This part holds one end of a harvest crate that is lifted and turned upside down. It turns with the crate on a free shaft. Datum: the shaft's axis and flange face; x runs rearward, along the crate's end.

- Crate: middle at x = 20, corner posts' face 9 mm in front of the flange. Between the posts a panel, 236 long and 39 high, is sunk 11 mm; the axis crosses its mid-height. The posts begin 118 mm from the crate's middle.
- A 4 mm rubber facing lies between this part and the posts.
- Shaft: flange 44 mm, spigot 17.9 mm, 2.5 long; M5 threads at x ±17.
- A sprung 4.5 mm ball at x = 35.5 must hold the empty part level.
- Grip 900 N; crate 325 N at any angle, even when wet.
- It must find the panel from 10 mm off.
- Ten a year, light.

Friction can't be trusted on a wet crate, so the pad enters the sunk panel and holds by shape. The tongue is 230 x 33 mm, with 3 mm of play all round, and stands 9 mm past the rubber, 2 mm short of the panel. An 8 mm bevel on its edges finds the panel from 11 mm off.

The plate behind it is 260 mm long, to reach both posts, and 5 mm thick, which is all that the rubber leaves. Alone it would see about 156 MPa beside the flange, with 450 N on each post. The tongue, in one piece with it, acts as a backbone and brings that to about 33 MPa.

6061-T6 keeps it light. The outline is cut by laser from plate, then tongue and seats are milled. The plate is 84 mm high round the shaft and 60 mm at the ends, where there is less bending.

The M5 heads sink into the tongue. An 18 mm recess centres the pad, and a conical dimple, 3.6 mm across, catches the ball.

CAD program (CadQuery, mm):

```python
"""Idler pad."""

import math
import cadquery as cq

CLEAR = {4: 4.5, 5: 5.5, 6: 6.6, 8: 9, 10: 11}  # clearance holes, ISO 273
PLATE_FRONT = -85
PLATE_REAR = 125
POST_Y = (PLATE_FRONT + PLATE_REAR) / 2
RUBBER_T = 4
CRATE_W = 316
CRATE_WALL = 3
CRATE_END_POST = 40
CRATE_ROW = 42
PAD_L = 260
PAD_H = 84
PAD_END_H = 60
PAD_MIDDLE = 80
PAD_R = 4
IDLER_T = 5
RIB_PLAY, TONGUE_OUT, TONGUE_LEAD = 3, 9, 8  # all round, so that it finds the panel from 11 off
TONGUE_L, TONGUE_H = CRATE_W - 2 * (CRATE_END_POST + RIB_PLAY), CRATE_ROW - CRATE_WALL - 2 * RIB_PLAY
PAD_PILOT, PAD_PILOT_DEEP, PAD_CIRCLE, PAD_COUNTERBORE, PAD_GRIP = 18, 3, 34, 9.5, 6
DIMPLE = 3.6
HOUSING_CIRCLE = 71


def polar(r, degrees):
    return r * math.cos(math.radians(degrees)), r * math.sin(math.radians(degrees))


DETENT = (HOUSING_CIRCLE / 2, 0)
PAD_SCREWS = [polar(PAD_CIRCLE / 2, a) for a in range(0, 360, 60)]
IDLER_SCREWS = PAD_SCREWS[::3]


def pad_outline():
    """The tipping axis passes through the origin, and x points to the rear."""
    half = [(POST_Y - PAD_L / 2, PAD_END_H / 2), (-PAD_MIDDLE / 2, PAD_H / 2), (PAD_MIDDLE / 2, PAD_H / 2), (POST_Y + PAD_L / 2, PAD_END_H / 2)]
    return cq.Workplane("XY").polyline([(x, -y) for x, y in half] + half[::-1]).close()


def pad(t):
    """Its back lies on z = 0. The tongue leads in all round, turns with the crate, and carries it at every angle."""
    tongue = (
        cq.Workplane("XY", origin=(POST_Y, 0, t))
        .box(TONGUE_L, TONGUE_H, RUBBER_T + TONGUE_OUT, centered=(True, True, False))
        .faces(">Z")
        .edges()
        .chamfer(TONGUE_LEAD)
    )
    return (
        pad_outline()
        .extrude(t)
        .edges("|Z")
        .fillet(PAD_R)
        .union(tongue)
        .faces("<Z")
        .workplane(origin=(0, 0, 0))
        .hole(PAD_PILOT, PAD_PILOT_DEEP)
    )


top = IDLER_T + RUBBER_T + TONGUE_OUT
dimple = cq.Solid.makeCone(DIMPLE / 2, 0, DIMPLE / 2, pnt=cq.Vector(*DETENT, 0))
result = (
    pad(IDLER_T)
    .faces(">Z")
    .workplane(origin=(0, 0, top))
    .pushPoints(IDLER_SCREWS)
    .cboreHole(CLEAR[5], PAD_COUNTERBORE, top - PAD_GRIP)
    .cut(cq.Workplane(obj=dimple))
)
```
